A camera looks down on a tabletop exhibit from an arm; design the upright under that arm.

Interfaces, with heights from the upright's foot:
- The base has a square pocket of 25.4 mm, 22 mm deep. An M6 screw comes up through its floor on the centre line and reaches 12 mm into the upright.
- The arm's bracket has a square pocket of 25.4 mm that covers the upright from 152 to its closed end at 187.
- The bracket's M4 screw enters the middle of one face at 163 and reaches 5.5 mm below that face.

Loads and use:
- Bracket, arm and camera weigh about 0.5 kg, centred no more than 120 mm to one side.
- Assembled and taken apart for travel, with hex keys.
- Indoors; 5 needed a year.

Two square pockets of 25.4 mm call for a 25 mm square bar, and both screws want a thread in it. Slotted aluminium profile of the 25 series has both ready. Its 5 mm core is the tapping size for M6, and its 5.6 mm slots take an M4 slot nut in any face. A plain bar would need a centre hole and a drilled face.

The piece is sawn to 187 mm, so that it stands on the base's floor and the bracket rests on its top. The core is tapped M6 for 16 mm from the foot, which leaves room beyond the screw's 12. The M4 screw's 5.5 mm passes the slot's 1.8 mm lips and ends inside its 6.5 mm depth.

The moment is at most 5 N × 120 mm = 0.6 N m, which is little for this section. The profile is therefore chosen for its threads and slots, not for strength. It is painted for looks.

The part in FreeCAD (millimetres):

```python
"""Mast."""

import FreeCAD as App
import Part
from FreeCAD import Vector

SOCKET_FLOOR = 8
CELL, CELL_R, SLOT_W, SLOT_LIP, SLOT_DEEP, SLOT_WIDE, SLOT_FLOOR, CORE_D = 25, 1.5, 5.6, 1.8, 6.5, 14, 9.4, 5
SLOT_R, CORE_TAP = 0.5, 16
MAST_TOP = 195


def prism(points, length):
    wire = Part.makePolygon([Vector(x, y, 0) for x, y in points + points[:1]])
    return Part.Face(wire).extrude(Vector(0, 0, length))


def upright_edges(shape, length):
    return [e for e in shape.Edges if abs(e.Length - length) < 0.01]


def profile(cells, length):
    """One or two cells side by side along x, with a slot in each free side."""
    top = CELL / 2
    centres = [Vector((k - (cells - 1) / 2) * CELL, 0, 0) for k in range(cells)]
    slope = (SLOT_WIDE - SLOT_FLOOR) / 2
    half = [(SLOT_W / 2, top + 1), (SLOT_W / 2, top - SLOT_LIP), (SLOT_WIDE / 2, top - SLOT_LIP), (SLOT_WIDE / 2, top - SLOT_DEEP + slope), (SLOT_FLOOR / 2, top - SLOT_DEEP)]
    slot = prism(half + [(-x, y) for x, y in reversed(half)], length)
    slots = [(c, turn) for c in centres for turn in (0, 180)] + [(centres[0], 90), (centres[-1], -90)]
    cutters = [slot.transformed(App.Placement(c, App.Rotation(Vector(0, 0, 1), turn)).toMatrix()) for c, turn in slots]
    if cells == 2:
        hollow = [(SLOT_DEEP, SLOT_FLOOR / 2), (SLOT_DEEP - slope, SLOT_WIDE / 2), (SLOT_DEEP - slope, top - SLOT_LIP)]
        hollow = [(x, -y) for x, y in reversed(hollow)] + hollow
        cutters.append(prism(hollow + [(-x, -y) for x, y in hollow], length))

    body = Part.makeBox(cells * CELL, CELL, length, Vector(-cells * top, -top, 0))
    body = body.makeFillet(CELL_R, upright_edges(body, length))
    body = body.cut(cutters)

    corners = []
    for e in upright_edges(body, length):
        x = abs(abs(e.CenterOfMass.x) - (cells - 1) * top)
        y = abs(e.CenterOfMass.y)
        if max(abs(e.CenterOfMass.x) - (cells - 1) * top, y) < top - 0.01 or min(x, y) < SLOT_W:
            corners.append(e)
    body = body.makeFillet(SLOT_R, corners)

    for c in centres:
        body = body.cut(Part.makeCylinder(CORE_D / 2, length, c))
        body = body.cut(Part.makeCylinder(6 / 2, CORE_TAP, c))
    return body


cells = 1
length = MAST_TOP - SOCKET_FLOOR

result = profile(cells, length)
Part.show(result)
```
